The grip of a handheld fan is a closed cup that slides up over the handle's two-part stem, binds its halves and hides their screws.

Datum: the shoulder where the stem begins; down is positive; mm.
- Above the shoulder the handle is an oval of 41 × 32 (front and back arcs R80, sides R45, corners R12). The grip should continue it.
- The stem is that oval, 1.55 smaller all round, narrowing 0.6° a side to its end at 54. Eight small crush ribs stand 0.2 proud of it.
- At the back centre a barb, 5 wide and 0.9 high, has its square holding face at 9 and ends at 12.5. A notch 3 wide opens the stem's back from 49 to its end.
- The fan stands on the grip in a socket, whose floor is at 56.5 and whose walls keep 0.2 clear of the oval narrowing 0.6° a side. A dimple in the middle of that floor, 0.6 deep and 5 wide at its bottom, leaves room for the stub of a gate.

It must hold against a 30 N pull and go on only one way round. 200,000 a year, held in warm hands.

A seamless cup has no edge for the palm to find. I mould it in ABS on a long core, with 0.6° of taper inside and out so that it strips off and follows both stem and socket. It is 56.5 mm long, fed in the middle of its floor.

The wall is 1.4 mm. That leaves 0.15 mm of play round the stem, and the crush ribs, 0.05 mm oversize, take it up.

A window at the back, 5.6 × 3.7 mm, drops over the barb with 0.1 mm to spare at each end. The barb reaches 0.75 mm into the wall, so 30 N on 5 × 0.75 mm gives 8 MPa. A slide in the mould opens the window.

A key 2 mm wide stands inside, at the back near the floor, and enters the stem's notch. Turned round, the cup stops about 4 mm short. The rim is rounded 0.4 mm and the bottom edge 3 mm.

The part in CadQuery (millimetres):

```python
"""Sleeve. Z = 0 is the shoulder and Z points up, so depths below it are negative; Y points to the back."""

from math import radians, tan
import cadquery as cq

THIN = 1.4
LEAST_DRAFT = 0.6
LATCH_PLAY = 0.1
HANDLE_W, HANDLE_D, FACE_R, SIDE_R, CORNER_R = 41, 32, 80, 45, 12
SLEEVE_L, SLEEVE_ROUND = 56.5, 3
CATCH_DROP = 9
CATCH_W = 5
CATCH_L = 3.5
KEY_W, KEY_L, KEY_H = 2, 5, 1.2  # in the sleeve


def lean(height, angle=LEAST_DRAFT):
    """How far a drafted wall leans over its height."""
    return abs(height) * tan(radians(angle))


def fin(width, thickness, root, tip):
    """A drafted rib along Z, of these sizes at its root."""
    return (
        cq.Workplane("XY", origin=(0, 0, root))
        .rect(width, thickness)
        .extrude(tip - root, taper=LEAST_DRAFT)
    )


def oval(grow=0):
    """The section of the handle: four flat arcs with round corners."""
    outline = cq.Sketch().rect(2 * HANDLE_W, 2 * HANDLE_D)
    for s in (1, -1):
        face = cq.Location((0, s * (FACE_R - HANDLE_D / 2), 0))
        side = cq.Location((s * (SIDE_R - HANDLE_W / 2), 0, 0), (0, 0, 1), 90)
        outline = outline.push([face]).circle(FACE_R + grow, mode="i")
        outline = outline.push([side]).circle(SIDE_R + grow, mode="i")
    return outline.reset().vertices().fillet(CORNER_R + grow).reset()


def sleeve_solid(inset):
    """The body of the sleeve, inset from its outside; the rim is at Z = 0."""
    tip = inset - SLEEVE_L
    return (
        cq.Workplane("XY")
        .placeSketch(
            oval(-inset),
            oval(-inset - lean(tip)).moved(cq.Location((0, 0, tip))),
        )
        .loft(ruled=True)
        .faces("<Z")
        .edges()
        .fillet(SLEEVE_ROUND - inset)
    )


def catch_window():
    """The window in the back of the sleeve that takes the barb."""
    return cq.Workplane("XY", origin=(0, HANDLE_D / 2, LATCH_PLAY - CATCH_DROP)).rect(
        CATCH_W + 0.6, 4
    ).extrude(-(CATCH_L + 2 * LATCH_PLAY))


sleeve = (
    sleeve_solid(0)
    .faces(">Z")
    .edges()
    .fillet(0.4)
    .cut(sleeve_solid(THIN))
    .cut(catch_window())
)

# A key lets it go home only with the window on the barb's side
key = fin(KEY_W, KEY_H + 0.4, THIN - SLEEVE_L - 0.1, THIN - SLEEVE_L + KEY_L)
sleeve = sleeve.union(
    key.translate((0, HANDLE_D / 2 - lean(SLEEVE_L) - THIN - KEY_H / 2 + 0.2, 0))
)

result = sleeve
```
